A brittle ring magnet, 34 mm outside, 26 mm inside and 2.5 mm thick, lies between two steel discs on a rod's 9 mm seat. A nut clamps the discs together with 10 kN, and the magnet must feel none of it.

Design the piece inside the magnet that takes this force. The discs are flat where they meet it, apart from an O-ring pocket round the rod, 12.4 mm across at its mouth, which this piece has to close. The magnet's field must go out through the discs to switches outside the cylinder, so do not give it a short way back through the middle. One goes into each unit, 5,000 a year.

A steel piece would join the two discs magnetically and short the field, so the hub is aluminium, 6061-T6, turned and parted off the bar.

It is 2.7 mm thick, 0.2 mm more than the magnet, so the discs close on the hub and the magnet lies loose between them. The outside is 25.8 mm, which leaves 0.1 mm all round inside the magnet and keeps it centred.

The 9 mm bore fits the rod's seat, so the hub's faces cover the O-ring pockets. Chamfers of 0.3 mm break the edges. The clamp then bears on the ring between 12.4 and 25.2 mm, about 378 mm²: 10,000 / 378 = 26 MPa, a small part of what the alloy stands.

The model, in OpenSCAD:

```openscad
// Piston hub.

$fn = 96;

EDGE = 0.3;  // broken edges and small lead-ins
PISTON_BORE = 9;
HUB_D = 25.8;
HUB_L = 2.7;  // takes the nut's load off the magnet

// Ring with all four circular edges chamfered
module annulus(d, bore, h, edge) {
    ri = bore / 2;
    ro = d / 2;
    rotate_extrude()
        polygon([
            [ri + edge, 0],
            [ro - edge, 0],
            [ro, edge],
            [ro, h - edge],
            [ro - edge, h],
            [ri + edge, h],
            [ri, h - edge],
            [ri, edge]
        ]);
}

annulus(HUB_D, PISTON_BORE, HUB_L, EDGE);
```
